A camera head turns on top of a post, and this part joins the two. The datum is the top face of the post's fixed collar, on the pan axis; up is positive.

- Two 12 x 21 x 5 bearings, from 0 to -5 and -22 to -27 mm.
- Drive gear, 12 mm bore, from -27.5 to -50 mm, with its set screw at -35.75 mm; 1.45 N m at peak.
- V-ring seal for a 41 mm shaft, 7 mm wide, running on the collar.
- Head: a horizontal barrel, 52 mm in diameter, axis at +35 mm, with two M4 threads in its underside, 15 mm to each side of the pan axis.
- A cable bundle under 8 mm passes up the middle.
- Stop pin, 3 x 8 mm, at 16.5 mm radius, its lower end at -2.5 mm.
- Head about 1.5 kg, its centre 80 mm up, shaken at 5 g.
- Rain. 150 a year.

The cable takes an 8 mm bore out of a 12 mm shaft, so the wall is only 2 mm. Shaking gives 1.5 x 9.81 x 5 x 0.08 = 5.9 N m, or 43 MPa in that ring. I choose 7075-T6, turned in one piece with the head's seat so that no joint lies between shaft and seat, and anodised.

Above the shaft, a 14.6 mm step rests on the bearing's inner ring and lifts the wide part 0.5 mm off the collar. Then comes the 41 mm seat for the seal, and a 51 mm head with a milled saddle. It cradles the barrel 15 mm deep, so the two M4 screws locate it only along and around its own axis. They are countersunk from below, inside the seal.

The stop pin's hole is reamed 5 mm deep for a press fit, which leaves 3 mm of pin standing out. A milled flat takes the gear's set screw.

CAD program (build123d, mm):

```python
"""Pan spindle, about z, which points up. The datum, the collar's top face, is at z = 447."""

from build123d import *

Y = Vector(0, 1, 0)
Z = Vector(0, 0, 1)
SIDE_VIEW = Location(Plane.XZ)
BOTH = (-1, 1)
CUT = Mode.SUBTRACT
BELOW = (Align.CENTER, Align.CENTER, Align.MAX)
CLEAR = {2: 2.4, 2.5: 2.9, 3: 3.4, 4: 4.5, 5: 5.5, 6: 6.6, 8: 9}  # ISO 273 medium
SUNK = 2.24  # ISO 10642 head over thread diameter
LEAD_IN = 0.5
PRESS = 0.02  # interference of a bearing ring, bush or pin
MOTOR_FLAT = 0.5
COLLAR_TOP = 447
PAN_GEAR_Z = 397
PAN_BORE = 8
PAN_STOP_RADIUS = 16.5
PAN_PIN = (3, 8)
PAN_PIN_PROUD = 3
PAN_SEAL = (41, 7)
BARREL_Z = 482
BARREL_D = 52
BARREL_HALF = 28
NECK_SCREW = 15


def facing(point, out):
    return Location(Plane(point, z_dir=out))


def drill(points, out, d, depth):
    """Plain holes into the face that looks along out."""
    with Locations(*[facing(p, out) for p in points]):
        Cylinder(d / 2, depth, align=BELOW, mode=CUT)


def ream(points, out, d, depth):
    """Blind holes for dowels that go that deep; the drill goes on past the reamer, round the dowel's chamfer."""
    drill(points, out, d, depth - 0.05 * round(d))
    drill(points, out, round(d - 0.3, 1), depth - 0.05 * round(d) + 0.55)


def sink(points, out, d, depth):
    """Clearance holes for ISO 10642 countersunk screws."""
    drill(points, out, CLEAR[d], depth)
    with Locations(*[facing(p, out) for p in points]):
        Cone(d / 2, SUNK * d / 2, (SUNK - 1) * d / 2, align=BELOW, mode=CUT)


def block(x, y, z, radius=0, mode=Mode.ADD, plane=Plane.XY):
    """A block between limits; its upright edges may be rounded."""
    with BuildSketch(plane.offset(z[0]), mode=Mode.PRIVATE) as plan:
        with Locations((sum(x) / 2, sum(y) / 2)):
            if radius:
                RectangleRounded(x[1] - x[0], y[1] - y[0], radius)
            else:
                Rectangle(x[1] - x[0], y[1] - y[0])
    extrude(plan.sketch, z[1] - z[0], dir=plane.z_dir, mode=mode)


def outline(*points):
    """A face through corners (x, y) or (x, y, radius)."""
    face = Face(Wire.make_polygon([p[:2] for p in points]))
    for x, y, *radius in points:
        if radius:
            face = face.fillet_2d(radius[0], [face.vertices().sort_by_distance((x, y, 0))[0]])
    return face if face.normal_at().Z > 0 else -face


def turned(outside, inside=(), edge=LEAD_IN):
    """Revolves steps (diameter, from z, to z) about z, with a lead-in at both ends of outside and bore."""
    def side(steps, way):
        points = [(d / 2, z) for d, z0, z1 in steps for z in (z0, z1)]
        (r0, z0), (r1, z1) = points[0], points[-1]
        return [(r0 + way * edge, z0), (r0, z0 + edge), *points[1:-1], (r1, z1 - edge), (r1 + way * edge, z1)] if edge else points
    bore = side(inside, 1) if inside else [(0, outside[0][1]), (0, outside[-1][2])]
    revolve(outline(*side(outside, -1), *bore[::-1]).moved(SIDE_VIEW), Axis.Z)


neck, seal = COLLAR_TOP + 0.5, COLLAR_TOP + PAN_SEAL[1]
with BuildPart() as spindle:
    turned([(12, PAN_GEAR_Z, COLLAR_TOP), (14.6, COLLAR_TOP, neck), (PAN_SEAL[0], neck, seal), (BARREL_D - 1, seal, BARREL_Z - 11)], [(PAN_BORE, PAN_GEAR_Z, BARREL_Z - 11)], 0.3)
    drill([(0, BARREL_HALF, BARREL_Z)], Y, BARREL_D, 2 * BARREL_HALF)
    sink([(0, s * NECK_SCREW, neck) for s in BOTH], -Z, 4, 12)
    ream([(PAN_STOP_RADIUS, 0, neck)], -Z, PAN_PIN[0] - PRESS, PAN_PIN[1] - PAN_PIN_PROUD)
    block((6 - MOTOR_FLAT, 7), (-4, 4), (PAN_GEAR_Z + 11, PAN_GEAR_Z + 18), mode=CUT)

result = spindle.part
```
